Each plate group of a battery has a negative plate at its left end, leaning outward by 0.5°. Its lug must end inside the cast strap above.

Heights are from the plate's foot, whose middle is 9.8 mm left of the cell's middle. The strap ends 11.3 mm left of that middle; its underside is at 138.5 mm. It should close round the lug with at least 1 mm of metal outside and 3 mm of depth. The lug is 20 mm wide, centred 28 mm off the plate's centreline. The next plate, of opposite polarity, ends at 132 mm; keep the lug 5 mm above it wherever it passes over.

A die exists for the flat negative grid: 112 x 132 mm, 0.65 mm strip, with a straight lug 10 mm high. First sets are dry, and lead strip is not stocked. Six a battery make 1.2 million a year.

A straight lug on this leaning plate would reach 11.3 mm from the cell's middle, flush with the strap's end, and the casting could not close round it. I bend the lug 1.3 mm towards the middle, which leaves 1.2 mm of metal outside.

The blank comes from the existing die, so the mesh, frame and 4 mm top bar are unchanged and no second die is needed. The strip is copper for the dry sets only; acid would attack it.

Two opposite bends of about 27° make the offset. They start 2.6 mm above the plate, and the lug is already 5 mm up where it passes over the neighbour. They end just below the strap, which therefore grips a straight piece. The 2.5 mm bend radius is nearly four times the strip's thickness and easy on the metal.

The bends shorten the lug by 0.3 mm. It still enters the strap by 3.2 mm.

The model, in build123d:

```python
"""Left end grid."""

from functools import cache
from math import hypot
from build123d import *

PLATE_W, PLATE_H, FRAME, TOP_BAR, LUG_W, LUG_H, LUG_Y = 112, 132, 2, 4, 20, 10, 28
NEG_GRID_T = 0.65
COLUMNS = 8
ROWS = 11
WIRE = 1.5
MESH_W, MESH_H = (PLATE_W - 2 * FRAME + WIRE) / COLUMNS, (PLATE_H - FRAME - TOP_BAR + WIRE) / ROWS
MESH_Z = (FRAME + PLATE_H - TOP_BAR) / 2
GRID_OUTLINE = [(-PLATE_W / 2, 0), (PLATE_W / 2, 0), (PLATE_W / 2, PLATE_H), (LUG_Y + LUG_W / 2, PLATE_H),
                (LUG_Y + LUG_W / 2, PLATE_H + LUG_H), (LUG_Y - LUG_W / 2, PLATE_H + LUG_H),
                (LUG_Y - LUG_W / 2, PLATE_H), (-PLATE_W / 2, PLATE_H)]
CRANK, CRANK_Z, CRANK_H, CRANK_R = 1.3, PLATE_H + 3.2, 2.5, 2.5  # in the lugs of the outer negative plates
CRANK_LOSS = hypot(CRANK, CRANK_H) - CRANK_H


def level(z):
    return Plane.XY.offset(z)


@cache
def grid(thickness):
    """A punched mesh with a heavier top bar and a lug"""
    with BuildPart() as mesh:
        with BuildSketch(Plane.YZ):
            Polygon(GRID_OUTLINE, align=None)
            with Locations((0, MESH_Z)), GridLocations(MESH_W, MESH_H, COLUMNS, ROWS):
                Rectangle(MESH_W - WIRE, MESH_H - WIRE, mode=Mode.SUBTRACT)
        extrude(amount=thickness / 2, both=True)
    return mesh.part


way = 1

with BuildPart() as mesh:
    add(grid(NEG_GRID_T))
    split(bisect_by=level(PLATE_H), keep=Keep.BOTTOM)
    with BuildSketch(Plane.XZ.offset(-LUG_Y)):
        with BuildLine():
            FilletPolyline((0, PLATE_H), (0, CRANK_Z), (way * CRANK, CRANK_Z + CRANK_H),
                           (way * CRANK, PLATE_H + LUG_H - CRANK_LOSS), radius=CRANK_R)
        trace(line_width=NEG_GRID_T)
    extrude(amount=LUG_W / 2, both=True)

result = mesh.part
```
